Wanted: the strut that props a sapling bar from behind on a forestry mower, two to a machine and 160 a year. It sits between M16 bolts that run across the machine. The upper one is 444 mm above the lower and 142 mm ahead of it. At the top it fits between two plates 50 mm apart; at the foot the gap is 54 mm, with washers to fill it. When the machine drives the bar into a tree with 27 kN at one end, the strut is pressed with 96 kN. It has to come off with two spanners.

The bolts are 466 mm apart, and the load is pure thrust along that line, so a straight length of tube is all it takes. I saw 506 mm of 50 × 30 × 4 mm S355 tube, which leaves 20 mm beyond each hole. The 50 mm side lies across the machine and fills the gap between the upper plates.

Its section of about 555 mm² carries 96 kN at 173 MPa. At the bolts two 16.5 mm holes take 132 mm² away, and the stress rises to about 227 MPa. Alone, the two 4 mm walls would bear on each bolt with 96,000 / (2 × 4 × 16) = 750 MPa, so sleeves welded inside must share it; that is to be tested. Buckling is remote: even about its weak axis the Euler load over this length is some 680 kN. The tube yields long before that, at 555 × 355 = 197 kN over its full section and at about 150 kN through the holes, so 150 kN is the section's limit against the 96 kN. Whether the strut bears as much at its bolts hangs on the sleeves, and only their test will show it.

The holes are drilled straight through, square to the 30 mm walls. Both ends are alike, so it can't be fitted the wrong way up.

The model, in FreeCAD:

```python
"""Push brace."""

import math
import FreeCAD as App
import Part
from FreeCAD import Vector

SIDES = (-1, 1)
BRACE_TUBE = (30, 50, 4, 5)
BRACE_FOOT = (-1510, 536)
BRACE_TOP = (-1652, 980)
RIGHT = Vector(0, 1, 0)


def rounded_bar(width, height, corner, length):
    bar = Part.makeBox(width, height, length, Vector(-width / 2, -height / 2, -length / 2))
    return bar.makeFillet(corner, [e for e in bar.Edges if e.BoundBox.ZLength > length / 2])


def bore(shape, start, way, length, d):
    return shape.cut(Part.makeCylinder(d / 2, length, start, way))


BRACE_SPAN = math.dist(BRACE_FOOT, BRACE_TOP)
section = BRACE_TUBE
length = round(BRACE_SPAN) + 40
cross_holes = [s * BRACE_SPAN / 2 for s in SIDES]

width, height, wall, corner = section
part = rounded_bar(width, height, corner, length)
part = part.cut(rounded_bar(width - 2 * wall, height - 2 * wall, corner - wall, length))
for z in cross_holes:
    part = bore(part, Vector(0, -height / 2, z), RIGHT, height, 16.5)

result = part
Part.show(result)
```
